On each side of a palletizing cell a steel channel sticks out as a stop for pallets. It must come off when the cell is shipped. Design the piece that joins channel to frame; 800 a year.

Take y from the cabinet's front and z from the floor. The frame's side is a flat face from z = 20 to 154, starting at y = -337. It has four M8 threads, at y = -318 and -172, z = 52 and 122. The channel is 110 wide and 80 high, centred on y = -245, with its top at z = 125, and its tip is 450 mm from the frame's face. It is welded to your piece.

A clumsy hand truck pushes the tip back with 1 kN. A foot near the tip carries the channel's weight.

A flat plate with four holes does this: the channel is welded to its face, and the screws go in from outside. I laser-cut it from S235, 176 × 120 × 12 mm, with 9 mm holes and rounded corners.

The screws lie 18 mm outside the channel's flanks. An M8 head is 13 mm across, so 11 mm stays free for the weld and the key.

The push gives 1 kN × 0.45 m = 450 Nm. The plate pivots on its far edge, 161 mm from the loaded screws, so each of the two pulls 1.4 kN. Between weld and screws the plate bends with 2.8 kN × 18 mm on a modulus of 120 × 12² / 6 = 2,880 mm³, about 17 MPa. On the pivot's side it bends more: the far edge lies 33 mm outside the channel's flank, and 2.8 kN × 33 mm makes about 32 MPa. Half the thickness would also hold, at 128 MPa, but it would be eight times softer in bending, and the stop's tip would move more.

The part in FreeCAD (millimetres):

```python
"""Locator plate."""

import FreeCAD as App
import Part
from FreeCAD import Vector

CLEARANCE = {3: 3.4, 4: 4.5, 5: 5.5, 6: 6.6, 8: 9, 10: 11, 12: 13.5, 16: 17.5}
DECK_Z = 160
DECK_T = 6
FRAME_Z = 20
FRAME_TOP = DECK_Z - DECK_T
LOCATOR_Y = -245
LOCATOR_PLATE = (176, 120, 12)
LOCATOR_SCREWS = (146, 70)


def both(size, middle=0):
    """Two places, size apart."""
    return middle - size / 2, middle + size / 2


def locator_screws(x):
    return [Vector(x, y, z) for y in both(LOCATOR_SCREWS[0], LOCATOR_Y) for z in both(LOCATOR_SCREWS[1], (FRAME_Z + FRAME_TOP) / 2)]


def make_locator_plate():
    w, h, t = LOCATOR_PLATE
    y = both(w, LOCATOR_Y)
    z = both(h, (FRAME_Z + FRAME_TOP) / 2)
    plate = Part.makeBox(t, w, h, Vector(-t / 2, y[0], z[0]))
    corners = [e for e in plate.Edges if abs(e.BoundBox.XLength - t) < 0.01]
    plate = plate.makeFillet(5, corners)
    holes = [Part.makeCylinder(CLEARANCE[8] / 2, t, p, Vector(1, 0, 0)) for p in locator_screws(-t / 2)]
    return plate.cut(holes)


result = make_locator_plate()
Part.show(result)
```
